Under the toe end of a foot pump, each steel side plate needs a foot that keeps it from sliding on, or scratching, a smooth wet floor.

- The plate is 2.28 mm thick. Its tab ends 4 mm above the floor, where it is 61.8 mm long; at 11.2 mm above the floor it is 60 mm long.
- Toward the hinge, the plate's lower edge continues at 11.2 mm above the floor.
- On the inner side, the pedal's lip passes 4.9 mm from the plate's mid-plane and must not rub.
- Load: 340 N downward, with the user's weight on the pedal.
- Must stay on when the pump is lifted, and go on without tools or glue.
- Water, road salt, -10 to +50 °C.
- 100,000 a year.

Grip, a floor that stays unmarked and weather all point to EPDM rubber, compression moulded. The foot is a block 72 mm long and 11 mm high, so it stays 0.2 mm below the plate's edge.

Its pocket copies the tab, wider at the bottom than at the mouth by 0.9 mm at each end. The rubber stretches over the tab and closes behind it. The pocket is also 0.2 mm narrower than the plate is thick, so it grips the faces.

The inner side is straight, 3.75 mm from the mid-plane, which leaves 1.1 mm to the pedal's lip. The outer side has free room, so it bows out by 2.5 mm and widens the sole. That gives about 660 mm², and 340 N presses on the floor with 0.5 MPa. Under the tab lie 4 mm of rubber, so the steel edge does not reach the floor.

CAD program (FreeCAD, mm):

```python
"""Toe foot."""

import FreeCAD as App
import Part
from FreeCAD import Vector

SHEET = 2.28
SOLE = 4
FOOT_H = 11
FOOT_W = 7.5
FOOT_BOW = 2.5
FOOT_END = 6
TAB_BARB = 0.9
TOE_FOOT = 72


def tab(start, length):
    """Corners of the barbed tab that a foot is pushed on."""
    left, right, top = start + FOOT_END, start + length - FOOT_END, FOOT_H + 0.2
    return [(left, top), (left - TAB_BARB, SOLE), (right + TAB_BARB, SOLE), (right, top)]


length = TOE_FOOT

x, y = length / 2, FOOT_W / 2
sides = Part.makePolygon([Vector(x, -y, 0), Vector(x, y, 0), Vector(-x, y, 0), Vector(-x, -y, 0)])
bow = Part.Arc(Vector(-x, -y, 0), Vector(0, -y - FOOT_BOW, 0), Vector(x, -y, 0)).toShape()
shoe = Part.Face(Part.Wire(sides.Edges + [bow])).extrude(Vector(0, 0, FOOT_H))

upright = [e for e in shoe.Edges if abs(e.tangentAt(e.FirstParameter).z) > 0.99]
shoe = shoe.makeFillet(1, upright)
rim = [e for e in shoe.Edges if all(v.Z > FOOT_H - 0.01 for v in e.Vertexes)]
shoe = shoe.makeChamfer(0.5, rim)

half = SHEET / 2 - 0.1
corners = [Vector(px, -half, pz) for px, pz in tab(-x, length)]
slot = Part.Face(Part.makePolygon(corners + corners[:1])).extrude(Vector(0, 2 * half, 0))

result = shoe.cut(slot)
Part.show(result)
```
